Fitters reach two motors in a robot's forearm through a window 208 mm long and 140 mm high, and this removable part must close it against coolant spray, on 3,000 arms a year. From the window's centre, the flat rim round it extends to 130 mm behind, 119 mm ahead and only about 74 mm above and below; a small post stands level with the rim, 10 mm ahead of the centre. A foam seal 1.5 mm thick lies between, which has to be squeezed to 1 mm.

Only foam presses on it, so a flat plate is enough: 3 mm aluminium 5052-H32, laser-cut, tumbled and powder-coated. Aluminium keeps weight off the end of the arm and doesn't rust in coolant.

The plate is 238 x 148 mm with 8 mm corners and nearly fills the rim. Above and below the window the rim is just 4 mm wide, too narrow for a screw. So I put three M4 at each end, 112 mm from the centre and 50 mm apart, where the rim is wide. A seventh goes into the post and pulls the middle down.

That leaves the long edges without screws over 224 mm. There the seal depends on the plate's stiffness, which is why I don't go thinner. Whether the foam stays tight along those edges has to be shown in a spray test.

Holes are 4.5 mm, and button heads keep the outside smooth.

Nothing on the plate or the rim stops the screws once the foam is down to 1 mm, and tightened as usual they'd crush it under their heads. The plate hides the post and nearly all of the rim, so a fitter can't gauge the gap at every screw either. Each screw therefore gets a steel ring round it between plate and rim, 1 mm thick, 8 mm across and with a 4.3 mm bore, and can be tightened as usual. I ask the foam seal's designer to supply the seal with the seven rings in it, in 7.5 mm holes that grip them, so that none drops among the motors. The foam crosses the window to the post in a 10 mm strip, of which a ring would leave 1 mm either side, so I also ask for 16 mm of width round the post.

The post itself is only 9 mm wide. Beside the ring that leaves the foam 0.5 mm to press on, too little to keep out coolant that creeps in along the screw. This one screw therefore gets sealant under its head each time the plate goes on.

The model is of the plate alone; the rings come with the foam.

The model, in build123d:

```python
"""Forearm hatch. x runs forward along the forearm, z up, and -y is outside.

The window's centre is at x = 456, z = 0, and the rim at y = -90."""

import math
from dataclasses import dataclass
from types import SimpleNamespace as Sizes
from build123d import *

@dataclass
class Cut:
    """A feature cut from one side ("+X" ... "-Z") at places (the other two coordinates), from top to floor."""
    name: str
    side: str
    at: list
    d: float
    top: float
    floor: float


@dataclass
class Round(Cut):
    """A milled round room. open: the diameter that is hollow already; keep: a spigot that stays."""
    open: float = 0
    keep: float = 0


class Seat(Round):
    """A round that fits, with a lead-in."""


@dataclass
class Flat(Cut):
    """A milled rectangle between two corners; d is the cutter. cored: the depth to which only its walls have stock."""
    cored: float = 0


class Drill(Cut):
    """A drilled hole or counterbore with a flat floor."""


class Relief(Cut):
    """A drilled way whose point leads into the seat behind it."""


class Ream(Cut):
    """A reamed hole."""


@dataclass
class Tap(Cut):
    """A metric thread, coarse unless its pitch is given."""
    pitch: float = 0

    def __post_init__(self):
        self.pitch = self.pitch or PITCH[self.d]


def grid(us, vs):
    return [(u, v) for u in us for v in vs]


def box(u0, u1, v0, v1, r=0):
    return [(u0, v0, r), (u1, v0, r), (u1, v1, r), (u0, v1, r)]


LEAD = 0.6  # lead-in of seats
PITCH = {3: 0.5, 4: 0.7, 5: 0.8, 6: 1, 8: 1.25, 10: 1.5, 12: 1.75, 16: 2}
CLEAR = {3: 3.4, 4: 4.5, 5: 5.5, 6: 6.6, 8: 9, 10: 11, 12: 13.5, 16: 18}
HEAVY_SHEET = 3
WHEEL_HUB = 62
WRIST_FACE = 621
WRIST_MOTOR_FACE = WRIST_FACE - WHEEL_HUB
HATCH_POST = (466, 0)
HATCH = Sizes(face=-90, back=-91, gasket=1.5, outline=box(336, 574, -74, 74, 8), window=(352, WRIST_MOTOR_FACE + 1, 70),  # the foam is squeezed by a third, until 1 mm rings in it stop the screws
              screws=[*grid((344, 568), (-50, 0, 50)), HATCH_POST])


def way(side):
    return Vector(*(float(side[0] + "1") * (axis == side[1]) for axis in "XYZ"))


def spot(axis, at, level):
    place = list(at)
    place.insert("XYZ".index(axis[-1]), level)
    return Vector(*place)


def sketch(points, radii):
    """A face through corners in space, each rounded by its radius."""
    ends = []
    with BuildLine(mode=Mode.PRIVATE) as rim:
        for k, (p, r) in enumerate(zip(points, radii)):
            a, b = (points[k - 1] - p).normalized(), (points[(k + 1) % len(points)] - p).normalized()
            half = math.radians(a.get_angle(b)) / 2
            ends.append((p + a * (r / math.tan(half)), p + (a + b).normalized() * (r / math.sin(half) - r), p + b * (r / math.tan(half))) if r else (p, p, p))
        edges = []
        for k, (first, middle, last) in enumerate(ends):
            if (first - ends[k - 1][2]).length > 1e-4:
                edges.append(Line(ends[k - 1][2], first).edge())
            if radii[k]:
                edges.append(ThreePointArc(first, middle, last).edge())
    return Face(Wire(edges))


def outline(axis, level, corners):
    return sketch([spot(axis, c[:2], level) for c in corners], [sum(c[2:]) for c in corners])


def pad(axis, corners, start, end, mode=Mode.ADD):
    """Extrudes an outline along an axis."""
    return extrude(outline(axis, start, corners), end - start, dir=way("+" + axis), mode=mode)


def turned(axis, profile, at=(0, 0), mode=Mode.ADD):
    """Revolves a profile about an axis through at."""
    face = sketch([spot(axis, (at[0] - c[0], at[1]), c[1]) for c in profile], [sum(c[2:]) for c in profile])
    return revolve(face, Axis(spot(axis, at, 0), way("+" + axis)), mode=mode)


def machine(cuts):
    """Takes the features out of the part being built; threads and reamed holes go last."""
    holes = []
    for cut in cuts:
        axis, up, r = cut.side[1], float(cut.side[0] + "1"), cut.d / 2
        if isinstance(cut, Flat):
            (u0, v0), (u1, v1) = cut.at
            pad(axis, box(u0, u1, v0, v1, r + 1), cut.floor, cut.top + up, Mode.SUBTRACT)
            continue
        inner = getattr(cut, "keep", 0) / 2
        profile = [(inner, cut.top), (r, cut.top), (r, cut.floor), (inner, cut.floor)]
        if isinstance(cut, Seat) and inner:
            profile[:1] = [(inner, cut.top - up * LEAD), (inner - LEAD, cut.top)]
        elif isinstance(cut, Seat):
            profile[1:2] = [(r + LEAD, cut.top), (r, cut.top - up * LEAD)]
        elif isinstance(cut, Relief):
            profile[3] = (0, cut.floor - up * r * math.tan(math.radians(20)))
        elif isinstance(cut, (Tap, Ream)):
            d, end = pilot_hole(cut)
            holes += [turned(axis, [*profile[:3], (d / 2, cut.floor), (d / 2, end), (0, end)], at, Mode.PRIVATE) for at in cut.at]
            continue
        add([turned(axis, profile, at, Mode.PRIVATE) for at in cut.at], mode=Mode.SUBTRACT)
    if holes:
        add(holes, mode=Mode.SUBTRACT)


def pilot_hole(cut):
    """The drill under a tap or reamer, and the level it goes to."""
    under, past = (cut.pitch, 2 * cut.pitch) if isinstance(cut, Tap) else (0.25, 1)
    return round(cut.d, 1) - under, cut.floor - float(cut.side[0] + "1") * past


with BuildPart() as hatch:
    pad("Y", HATCH.outline, HATCH.back - HEAVY_SHEET, HATCH.back)
    machine([Drill("screw holes", "-Y", HATCH.screws, CLEAR[4], HATCH.back - HEAVY_SHEET, HATCH.back)])

result = hatch.part
```
